An L-shaped clamping arm is a box of two bent flanges, 12 mm thick, closed by one of these parts on each side. Datum: the arm's outer top corner, x outward, y up.

- Outer flange's inner face: y -12 along the beam, x -12 down the leg, 16 mm radius between. Below y -969 it leans in by 6°.
- Inner flange's inner face: y -128 along the beam; x -128 at the top of the leg, leaning 1° outward going down. The knee between has a 66 mm radius about (-193, -194).
- The tail is closed at x -908, its lower corner cut at 30°.
- A rail tube fills the corner below y -1,150 and inside x -72, with an 8 mm edge radius.
- A solid rib lies behind the knee, 66 to 94 mm from its centre, and must be joined to this part from outside.
- A 4 mm cover plate goes on later, from x -17 to -610 on the beam and over the knee.
- Shear: up to 45 kN. Keep mass low. 800 a year.

This is the web of a box beam, and shear sets its thickness. At 4 mm and 116 mm deep it sees 45,000 / 464 = 97 MPa, well within S355. The outline follows two bent flanges and a notch for the tube, which a laser cuts in one pass with no tooling.

Two openings are added where the cover plate will lie over them:

- A curved slot, 12 mm wide, runs a quarter turn round the knee at 87 mm radius. It lies over the rib's outer part, so the rib can be welded through it from outside and the weld dressed flat.
- A window of 340 x 70 mm, centred at (-380, -70), takes out metal in the middle of the beam's depth, where bending hardly uses it. It saves about 0.7 kg a plate. The cover plate carries shear across it.

The slot's corners are rounded to 4 mm and the window has full round ends, so neither starts a crack.

CAD program (CadQuery, mm):

```python
"""Side plate."""

import cadquery as cq
from math import cos, radians, sqrt, tan

GAP = 780
LEG_X = 555
LEG_H = 1250
FLANGE_T = 12
BEAM_H, BEAM_L = 140, 920
KNEE_W, LEAN = 140, 1
BEVEL, BEVEL_H = 6, 280
KNEE_R, CORNER_R, TAIL_R = 60, 22, 30
TAIL_SLOPE, TAIL_L = 30, 50
SIDE_T = 4
RIB_SLOT, RIB_SLOT_R = 12, 87  # each side plate is welded to the rib through a slot under its cover plate
WINDOW_L, WINDOW_H, WINDOW_X = 340, 70, -380  # lightens the side plates under the cover plates
RAIL_W = 60
RAIL_H = 100
RAIL_R = 8
RUBBER_T = 20
STRIP_T = 3
BAR_T = 10
RAIL_X = GAP / 2 + RUBBER_T + STRIP_T + BAR_T + RAIL_W / 2


def outline(*corners):
    """A plate with a polygon outline; a corner (x, y, r) is rounded."""
    shape = cq.Workplane("XY").polyline([c[:2] for c in corners]).close().extrude(SIDE_T)
    for x, y, r in (c for c in corners if len(c) == 3):
        shape = shape.edges(cq.selectors.NearestToPointSelector((x, y, SIDE_T / 2))).fillet(r)
    return shape


def outer_line(inset, tip=-LEG_H):
    """Corners of the leg's back from the tip to the tail, inset from its outer face."""
    kink = BEVEL_H - LEG_H + inset * tan(radians(BEVEL / 2))
    return [(-inset - (kink - tip) * tan(radians(BEVEL)), tip), (-inset, kink, CORNER_R + FLANGE_T / 2 - inset),
            (-inset, -inset, CORNER_R + FLANGE_T / 2 - inset), (-BEAM_L, -inset)]


def leg_front(y, inset):
    """The x of the leg's leaning front at height y."""
    return -KNEE_W + inset / cos(radians(LEAN)) - (y + BEAM_H) * tan(radians(LEAN))


def inner_line(inset):
    """Corners of the leg's front from the rail round the knee to the tail, inset from its outer face."""
    foot, under, tail_r = RAIL_H - LEG_H + 0.1, inset - BEAM_H, TAIL_R + FLANGE_T / 2 - inset
    ramp = TAIL_L - BEAM_L + inset * tan(radians(TAIL_SLOPE / 2))
    return [(leg_front(foot, inset), foot), (leg_front(under, inset), under, KNEE_R - FLANGE_T / 2 + inset), (ramp, under, tail_r),
            (inset - BEAM_L, under + (ramp + BEAM_L - inset) * tan(radians(TAIL_SLOPE)), tail_r), (inset - BEAM_L, -FLANGE_T)]


RAIL_BACK = RAIL_X + RAIL_W / 2 - LEG_X
KNEE_AT = (leg_front(-BEAM_H - KNEE_R + FLANGE_T / 2, FLANGE_T / 2 - KNEE_R), -BEAM_H - KNEE_R + FLANGE_T / 2)  # the centre of the knee's bend

back, front = outer_line(FLANGE_T), inner_line(FLANGE_T)
rail_top = RAIL_H - LEG_H
notch = [(leg_front(rail_top, FLANGE_T), rail_top), (RAIL_BACK, rail_top, RAIL_R), (RAIL_BACK, -LEG_H)]

r_in, r_out = RIB_SLOT_R - RIB_SLOT / 2, RIB_SLOT_R + RIB_SLOT / 2
slot = (
    cq.Workplane("XY", origin=(*KNEE_AT, 0))
    .moveTo(r_out, 0)
    .threePointArc((r_out / sqrt(2), r_out / sqrt(2)), (0, r_out))
    .lineTo(0, r_in)
    .threePointArc((r_in / sqrt(2), r_in / sqrt(2)), (r_in, 0))
    .close()
    .extrude(SIDE_T)
    .edges("|Z")
    .fillet(SIDE_T)
)
window = cq.Workplane("XY").center(WINDOW_X, -BEAM_H / 2).slot2D(WINDOW_L, WINDOW_H).extrude(SIDE_T)

plate = outline(*back[:-1], *front[:0:-1], *notch).cut(slot).cut(window)

result = plate
```
